A small gearmotor swings a prosthetic thumb through a worm drive that must hold with the power off. Distances are from the worm's middle, along its axis.

- Wheel: bronze, 40 right-hand helical teeth, module 0.6, 4 mm wide, 15.5 mm from the worm's axis.
- Motor side: a bronze bush of 4.2 mm bore, from −3.2 to −5.2, with a thrust face at −3.2.
- Far side: a bronze bearing of 3.05 mm bore, with a thrust face at 3.35.
- Motor shaft: 2.3 mm square with corners rounded to 0.35 mm, from −5.3 to −2.3. Its gearhead may carry torque only.
- Loads: 250 N along the axis either way at rest; about 80 N mm from the motor at stall.
- 600 rpm, greased.
- 2,000 a year.

The drive must lock, so the worm has a single start. The centres leave a pitch diameter of 7 mm, which gives a lead angle of 4.9°. The thread is 8.2 mm across and 6 mm long.

To keep thrust out of the gearhead, the worm has its own journals, 4.15 and 3.0 mm in diameter, and a 5.4 mm thrust face at each end. The motor-side face is the smaller: 250 / 9.05 = 28 MPa on bronze. End float is 0.15 mm.

The socket is 2.45 mm square, so it hangs 0.15 mm loose on the shaft and takes torque but no side load. About 0.5 mm of wall remains at its corners.

I turn it from 303, which cuts cleanly. Journals and thread are made in one chucking, so they run true to each other, and the socket is broached last.

The model, in build123d:

```python
"""Worm. Single start, self-locking. A journal and a thrust face at each end pass the tooth force into the bronze bush and bearing; its socket is loose on the gearhead's square, and takes torque only"""

import math
from collections import namedtuple
from build123d import *

CUT = Mode.SUBTRACT
PLAN = Plane.XY
SIDE = Plane.XZ
PITCH = {1.6: 0.35, 2: 0.4, 2.5: 0.45, 3: 0.5, 4: 0.7, 6: 0.75, 11: 0.75, 16: 1}
PLAY = 0.05
JOURNAL = 3
SQUARE = 2.3
WORM_MODULE = 0.6
WORM_PITCH_D = 7
WORM_HALF = 3
WORM_D = WORM_PITCH_D + 2 * WORM_MODULE


def outline(corners):
    """A face inside corners (x, y) and arcs (centre x, y, radius), anticlockwise; a negative radius is hollow."""
    rounds = [(Vector(c[0], c[1]), c[2] if len(c) > 2 else 0) for c in corners]
    pairs = list(zip(rounds, rounds[1:] + rounds[:1]))
    normals = [math.atan2((b - a).Y, (b - a).X) - math.acos((r - s) / (b - a).length) for (a, r), (b, s) in pairs]
    out, edges = lambda t: Vector(math.cos(t), math.sin(t)), []
    for k, ((a, r), (b, s)) in enumerate(pairs):
        before, after = normals[k - 1], normals[k]
        if r:
            sweep_by = (after - before) % math.tau - math.tau * (r < 0)
            edges.append(Edge.make_three_point_arc(a + out(before) * r, a + out(before + sweep_by / 2) * r, a + out(after) * r))
        edges.append(Edge.make_line(a + out(after) * r, b + out(after) * s))
    return Face(Wire(edges))


def oblong(x0, x1, y0, y1, r=0):
    return [(x0 + r, y0 + r, r), (x1 - r, y0 + r, r), (x1 - r, y1 - r, r), (x0 + r, y1 - r, r)]


def pad(plane, corners, low, high, mode=Mode.ADD, draft=0):
    """Extrudes an outline, or one circle (x, y, radius), between two levels of a plane."""
    with BuildSketch(plane.offset(low)) as sketch:
        if len(corners) == 1:
            with Locations(corners[0][:2]):
                Circle(corners[0][2])
        else:
            add(outline(corners))
    extrude(sketch.sketch, high - low, dir=plane.z_dir, taper=draft, mode=mode)


def spin(profile, plane=PLAN, mode=Mode.ADD):
    """Revolves a profile of (diameter, z) about the plane's normal."""
    with BuildSketch(Plane(plane.origin, plane.x_dir, -plane.y_dir)) as sketch:
        with BuildLine():
            Polyline([(d / 2, z) for d, z, *_ in profile], close=True)
        make_face()
    revolve(sketch.sketch, Axis(plane.origin, plane.z_dir), mode=mode)


Bore = namedtuple("Bore", "at along d depth reamed thread sink pitch", defaults=(False, 0, 0, 0))


def drill(bores):
    """Drilled, reamed, tapped and countersunk holes, each with the drill's point."""
    for b in bores:
        core = b.d - (b.pitch or PITCH[b.d]) if b.thread else b.d
        mouth = [(b.sink, 0), (b.d, (b.sink - b.d) / 2)] if b.sink else [(b.d, 0)]
        step = [(b.d, b.thread), (core, b.thread)] if b.thread else []
        spin([(0, 0), *mouth, *step, (core, b.depth), (0, b.depth + 0.3 * core)], Plane(b.at, z_dir=b.along), CUT)


WORM_LEAD = math.pi * WORM_MODULE
WORM_ROOT, WORM_TIP, WORM_SOCKET, WORM_SQUARE, WORM_NECK, WORM_HUB = WORM_PITCH_D - 2.5 * WORM_MODULE, 0.45, 3.2, SQUARE + 0.15, 5.4, 4.2
WORM_FACE, WORM_ENDS = WORM_HALF + 0.2, (-5.2, 5.5)  # its thrust faces, and the ends of its two journals
WORM = [(0, WORM_ENDS[1]), (JOURNAL - 0.5, WORM_ENDS[1]), (JOURNAL, WORM_ENDS[1] - 0.25), (JOURNAL, WORM_FACE), (WORM_NECK, WORM_FACE), (WORM_NECK, WORM_HALF),
        (WORM_D, WORM_HALF - 0.5), (WORM_D, -WORM_HALF), (WORM_NECK, -WORM_HALF), (WORM_NECK, -WORM_FACE), (WORM_HUB - PLAY, -WORM_FACE),
        (WORM_HUB - PLAY, WORM_ENDS[0] + 0.25), (WORM_HUB - 0.4, WORM_ENDS[0]), (0, WORM_ENDS[0])]


def square(low, high, across=SQUARE, mode=Mode.ADD):
    pad(PLAN, oblong(-across / 2, across / 2, -across / 2, across / 2, 0.35), low, high, mode)


start, root, deep = -3 * WORM_LEAD, WORM_ROOT / 2, 2.5 * WORM_MODULE
flank = deep * math.tan(math.radians(20))
with BuildPart() as groove:
    with BuildLine():
        Helix(WORM_LEAD, WORM_LEAD, root)
    with BuildSketch(SIDE):
        add(outline([(root, -WORM_TIP / 2), (root + deep, -WORM_TIP / 2 - flank), (root + deep, WORM_TIP / 2 + flank), (root, WORM_TIP / 2)]))
    sweep(is_frenet=True)
with BuildPart() as worm:
    spin(WORM, Plane(Rot(0, 0, 45)))
    for k in range(6):
        add(Pos(0, 0, start + k * WORM_LEAD) * groove.part, mode=CUT)
    drill([Bore((0, 0, WORM_ENDS[0]), (0, 0, 1), WORM_SQUARE + 0.05, WORM_SOCKET + 1)])
    square(WORM_ENDS[0], WORM_ENDS[0] + WORM_SOCKET, WORM_SQUARE, CUT)

result = worm.part
```
